Between squeezes of a ratcheting pipe cutter, this pawl keeps the 2.5 mm thick blade from springing back, with 1.9 kN on its nose. It turns on the lever's 5.9 mm pivot bolt, which is the datum, between lever cheeks 7.2 mm apart at the bolt's height, which their draft of 2 degrees a side brings to 6.7 mm at their foot, 6.6 mm below it; the blade's centre is at (-19.8, 30.9), and its saw teeth stand 10 degrees apart between about 29.5 and 31.5 mm radius with 0.85 mm root radii. A spring plunger with a flat 6 mm head pushes toward +x at (-8.3, -5) with 58 to 98 N to keep the pawl on the teeth, and when the user pulls the lever open, the end of the lever's floor, a face at x = 0 below y = -5, must turn the pawl off them. The pawl works in grease and some dust, and 100,000 are made a year.

One flat profile does all three jobs, with a nose, a tail for the plunger and a face for the lever. It has no undercut, so it is pressed and sintered in steel, hardened, and its 6 mm bore ground. A width of 6.4 mm leaves 0.4 mm at each cheek beside the bolt, and 0.17 mm at the cheeks' foot, where the tail passes.

The nose has a 0.8 mm radius to bed in the 0.85 mm roots. The tail reaches down and back to the plunger, which pushes below the bolt and so leans the nose onto the teeth. The flat at x = -0.05 stands just in front of the lever's floor, so opening the lever past its rest starts to lift the nose at once.

The neck behind the nose is the weak place, about 2.3 mm thick. The load passes some 1.2 mm beside its middle: 1900 / (2.3 × 6.4) = 129 MPa direct and about 400 MPa in bending. Hardened sintered steel should bear this, but it has to be proved in the life test.

The part in CadQuery (millimetres):

```python
"""Holding pawl."""

import cadquery as cq

BORE = 6
PAWL_NOSE = 0.8  # the nose's radius, to bed in the roots of the blade's teeth
HOLDING_PAWL = [(5.05, 16.1, PAWL_NOSE), (4.1, 9.8, 3), (0.9, 4.6, 2), (-4.6, 4.6, 4.3), (-4.6, -2.2, 1), (-7.6, -4.6, 1), (-8.6, -8.4, 1),
                (-0.05, -7.6, 0.3), (-0.05, -4.7), (4.2, -4.7, 4.6), (6.35, 10, 3.6), (8, 12.5, 1)]
HOLDING_PAWL_W = 6.4


def prism(corners, width):
    """A plate, centred on XY, with an outline through corners (x, y) or (x, y, radius)."""
    body = (
        cq.Workplane("XY", origin=(0, 0, -width / 2))
        .polyline([c[:2] for c in corners])
        .close()
        .extrude(width)
    )
    for x, y, *radius in corners:
        if radius:
            body = body.edges("|Z").edges(cq.selectors.NearestToPointSelector((x, y, 0))).fillet(radius[0])
    return body


pawl = prism(HOLDING_PAWL, HOLDING_PAWL_W).faces(">Z").workplane(origin=(0, 0, 0)).hole(BORE)

result = pawl
```
